A litter basket hangs from runners in two aluminium channels and is pulled out by hand, several times a day. Design the runner. Distances are from the outer face of the basket's wall.

- Wall: 2 mm aluminium with a 6.6 mm hole.
- Channel: 39 mm high inside, its web 21 mm from the wall, inside corners of 4 mm radius. The lower lip, on which the runner bears, starts at 1.5 mm.
- Load: up to 550 N downward on one runner, when the basket is half out.
- The channel's upper face holds the runner down when the basket tips.
- Travel about 1 m, wet with salt water and sand, never greased.
- Nothing metal may rub on the channel.
- 360 a year.

Sliding wet and ungreased on aluminium calls for acetal: low friction, hardly any swelling, and no corrosion. The part is round, so it is turned from bar.

A diameter of 38 mm leaves 1 mm of play in the 39 mm channel, enough for sand but too little for the basket to tip far. The length of 19.5 mm stops 1.5 mm short of the web. The outer edge has a radius of 4.5 mm, so it clears the channel's 4 mm corners.

By itself the runner doesn't keep the basket's wall off the channel. When the basket shifts sideways, the wall meets the lip's edge after 1.5 mm, just as the runner meets the web, and sooner when the basket skews; aluminium then rubs on aluminium, which the brief forbids. A longer runner wouldn't cure the skew. So the designer of the basket's sides is asked for a self-adhesive UHMW polyethylene strip, 0.5 mm thick and 15 mm wide, on each wall's outer face along its whole length. Its middle lies 20.5 mm below the runners' centres, level with the lip's edge. It is notched round the runners and the nuts of the basket's latches, and 9 mm of its width runs on unbroken beneath them, so the lip finds no bare metal there. That leaves 1 mm of play, and plastic takes the rubbing. The strip must be on before the basket is used. The model doesn't have it yet; it shows only the runner.

About 13.5 mm of the length bears on the lip. With 550 N the contact pressure is √(F·E/(π·R·L)) ≈ 46 MPa, below acetal's yield of some 65 MPa.

An M6 cap screw holds it. The counterbore, 12 mm across and 9.5 mm deep, sinks the 6 mm head by 3.5 mm, so steel never touches the web. Under the head 10 mm of acetal remains to be clamped.

CAD program (build123d, mm):

```python
"""Glide."""

from build123d import *

M6_CLEAR = 6.6
GLIDE_D = 38
GLIDE_L = 19.5
GLIDE_R = 4.5
GLIDE_SINK = 9.5
GLIDE_SINK_D = 12
BASE = (Align.CENTER, Align.CENTER, Align.MIN)

with BuildPart() as glide:
    Cylinder(GLIDE_D / 2, GLIDE_L, align=BASE)
    fillet(glide.edges().group_by(Axis.Z)[-1], GLIDE_R)
    with Locations((0, 0, GLIDE_L)):
        CounterBoreHole(M6_CLEAR / 2, GLIDE_SINK_D / 2, GLIDE_SINK)

result = glide.part
```
